This is the walking surface of a free-standing step in front of a production saw. Operators load heavy crystals from it.
- It covers a welded frame 560 mm deep and 1800 mm long.
- The frame offers flat bearing faces 30 mm wide: one along each long edge, and five crosswise ones at 0, 442.5 and 885 mm to either side of the middle.
- An operator with a crystal weighs up to 1500 N.
- Shoes must not slip in any direction, though water with 5% concentrate drips on it daily.
- Nothing on it may catch a shoe's sole.
- We can form small features one by one with a simple tool, but 60 a year won't pay for a large press tool.

Wet shoes need raised edges in more than one direction, on a surface that won't rust where feet wear it. I use 3 mm 304, which needs no paint against rust, sheared to 560 x 1800 mm.

Eighty lugs are embossed in it. They are all alike, so one small tool forms them in turn. Each is 60 x 18 mm and 2 mm high. Neighbours lie crosswise, at 45° to the plate's edges, so some lug stands across the way whichever way a whole sole slides. Their flanks slope at 45° and don't catch a sole.

The lugs alone don't hold a heel, though. In every other gap, four of them lie broadside round 138 mm of smooth steel, and a heel 70 mm square can stand there without touching one. On bare steel wet with coolant, it can slip. So once the plate is welded on, and before anyone steps on it, its whole top gets a two-pack anti-slip coating with mineral grit, on lugs and flats alike. I choose a grade for oily floors, and the steel is roughened and degreased first so that it holds. Feet wear the grit down, and the resin left under it is slippery too, so the coating must be renewed as soon as any patch feels smooth, even if no steel shows yet.

The lugs lie at a pitch of 110 mm in 5 rows of 16. At that pitch they miss every bearing face: the outer rows end 6 mm inside the long ones. The plate therefore lies flat on the frame and can be welded along its long edges.

How far it gives under one foot between the cross rails is to be tested.

CAD program (build123d, mm):

```python
"""Tread plate. Once it is welded on, its whole top gets an anti-slip coating with mineral grit."""

from build123d import *

HALF = 900
STEP_X = (20, 580)
TREAD = 3
LUG, LUG_PITCH = (60, 18, 2), 110  # of the tread plate: long, wide, high
CUT = Mode.SUBTRACT


def span(size):
    """From and to; a single number is a width about the middle."""
    return sorted(size) if isinstance(size, (tuple, list)) else (-size / 2, size / 2)


def length(ends):
    return abs(ends[1] - ends[0])


def row(count, pitch):
    return [(k - (count - 1) / 2) * pitch for k in range(count)]


def block(x, y, z, r=0, along=Axis.Z, mode=Mode.ADD):
    """A box between the given faces, its edges along one axis rounded."""
    x, y, z = span(x), span(y), span(z)
    box = Solid.make_box(length(x), length(y), length(z), Plane((x[0], y[0], z[0])))
    add(box.fillet(r, box.edges().filter_by(along)) if r else box, mode=mode)


def tread_lugs():
    return [(x, y, 45 if (i + k) % 2 else -45) for i, x in enumerate(row(5, LUG_PITCH)) for k, y in enumerate(row(16, LUG_PITCH))]


with BuildPart() as part:
    block(length(STEP_X), 2 * HALF, (-TREAD, 0))
    with BuildSketch(mode=Mode.PRIVATE) as outline:
        SlotOverall(*LUG[:2])
    lug = extrude(outline.sketch, LUG[2], taper=45, mode=Mode.PRIVATE).solid()
    lugs = [Pos(x, y) * Rot(0, 0, angle) for x, y, angle in tread_lugs()]
    add([lug.moved(place) for place in lugs])
    add([lug.moved(Pos(0, 0, -TREAD) * place) for place in lugs], mode=CUT)

result = part.part
```
